Our small quadcopter holds its height by air pressure. The sensor is on a board under the top shell, where rotor wash and light through the shell's slits disturb its reading. Please design a cover that lets slow pressure changes through and damps gusts.

Heights are from the board's top face. The sensor's top is at 1.0 mm, and the shell's inner face above it is at 4.8 mm, nearly flat. The cover is fitted to the shell first and comes down on the sensor when the body is closed, so it must not load the sensor noticeably. Motor sockets stand 4.9 mm to the left and right of the sensor's centre. The air inside is dry. We build 200,000 aircraft a year, with one sensor each.

The cover has to breathe, so it is open-cell foam: pressure passes through the pores slowly, while gusts and light are damped.

The space between sensor and shell is 4.8 - 1.0 = 3.8 mm. A block 4 mm high is squeezed by 0.2 mm, about 5 %. That presses only lightly, but it doesn't surely close the gap over the sensor. Foam sheet of this thickness commonly varies by about 0.4 mm either way, and a block only 3.6 mm high ends 0.2 mm short of the sensor and lets gusts and light in. The block is therefore 5 mm high. It is squeezed by 1.2 mm, 24 %, and one that is 0.5 mm thin still by 0.7 mm. Soft polyurethane foam pushes back with about 4 kPa at such a squeeze, which on 16 mm² is some 0.06 N, still a light load.

In plan it is 4 mm square. At 5 mm high it is only a little higher than wide, squat enough not to fold sideways when the shell comes down. Its sides stay 2.9 mm from the motor sockets, which leaves room for error when it is stuck in place. The corners have a 1 mm radius.

It is die-cut from sheet, which suits a plain block without any tool beyond a cutting rule. Adhesive fixes it to the shell, so the sensor's face stays free of glue.

The model, in CadQuery:

```python
"""Barometer foam, drawn before it is squeezed. z = 0 is its lower face, on the sensor's top, 1 mm above the board's top face; the upper face is stuck to the shell."""

import cadquery as cq

FOAM_W = 4
FOAM_T = 5  # squeezed to 3.8 between sensor and shell
FOAM_R = 1

result = (
    cq.Workplane("XY")
    .rect(FOAM_W, FOAM_W)
    .extrude(FOAM_T)
    .edges("|Z")
    .fillet(FOAM_R)
)
```
